The deck of a lift table rests at its rear on two rollers that run in channels under it. Design what carries these rollers on the two scissor arms below them.

Distances are from the table's middle plane, the same on both sides:

- Arms: 10 mm steel plate from 85 to 95 mm, with round ends of 19 mm radius. They can be bored to suit and are weldable.
- Rollers: from 183 to 203 mm, each on a lined bush with 20 mm bore and 20 mm length. They must turn freely and come off for replacement.
- Channel web: inner face at 210.5 mm.
- Load: 1.7 kN on each roller with the deck fully raised, and 1.5 times that without yielding.

The rollers must stay in line with each other. 2,000 tables are built a year.

Two separate stubs would each depend on their own weld for alignment. A single bar through both arms keeps the rollers in line and also braces the arms.

Each roller's middle is 98 mm outside its arm. With 1.7 kN the moment is 167 Nm, and a 25 mm bar sees 109 MPa, or 163 MPa in the overload case. S355 carries that and welds well. A 25 mm hole still leaves 6.5 mm of arm round it.

I saw the shaft from bright bar and turn only the ends. The journals are 19.9 mm for the 20 mm bushes and begin at a shoulder 183 mm from the middle, which locates the roller. A groove 19 mm in diameter and 1.3 mm wide for a standard circlip starts at 203.3 mm, so the roller has 0.3 mm of end play. The shaft ends at 208 mm, 2.5 mm short of the channel web.

The model, in build123d:

```python
"""Roller shaft."""

from build123d import *

SHAFT = 25
PIN = 20
SMALL_PIN = 12
PLAY = 0.1
END_PLAY = 0.3
EDGE = 0.5
MOUTH, MOUTH_L = 1.4, 2  # 20 degree lead-in for a seal: on the diameter, length
PIN_TAIL = 5
GROOVES = {SHAFT: (23.9, 1.3), PIN: (19, 1.3), SMALL_PIN: (9, 1.2)}  # diameter and width, DIN 471 and DIN 6799
ROLLER_W = 20
ROLLER_Y = 183
ROLLER_SHAFT_D = 25
FLIP, STANDING = Rot(180, 0, 0), (Align.CENTER, Align.CENTER, Align.MIN)


def turned(steps, bores=(), grooves=(), start=0, edge=EDGE, mouths=False):
    """Steps and bores are (diameter, end) along z; grooves are (diameter, start, width) on the outside."""
    def stairs(rows):
        starts = [start] + [end for _, end in rows]
        return [(d / 2, z) for (d, end), begin in zip(rows, starts) for z in (begin, end)]
    with BuildPart() as piece:
        with BuildSketch(Plane.XZ) as section:
            outer = stairs(steps)
            Polygon(*outer, *reversed(stairs(bores or [(0, steps[-1][1])])), align=None)
            chamfer([section.vertices().sort_by_distance(end)[0] for end in (outer[0], outer[-1])], edge)
            for d, z, width in grooves:
                with Locations((d / 2, z)):
                    Rectangle(d, width, align=Align.MIN, mode=Mode.SUBTRACT)
        revolve(axis=Axis.Z)
        if mouths:
            bore, length = bores[-1]
            with Locations(Pos(), Pos(0, 0, length) * FLIP):
                Cone((bore + MOUTH) / 2, bore / 2, MOUTH_L, align=STANDING, mode=Mode.SUBTRACT)
    return piece.part


def ring_groove(d, grip):
    return GROOVES[d][0], grip + END_PLAY, GROOVES[d][1]


def roller_journal(shoulder):
    return turned([(ROLLER_SHAFT_D, shoulder), (PIN - PLAY, shoulder + ROLLER_W + PIN_TAIL)],
                  grooves=[ring_groove(PIN, shoulder + ROLLER_W)])


with BuildPart() as piece:
    with Locations(Pos(), FLIP):
        add(roller_journal(ROLLER_Y))
    Cylinder(ROLLER_SHAFT_D / 2, ROLLER_Y)

result = piece.part
```
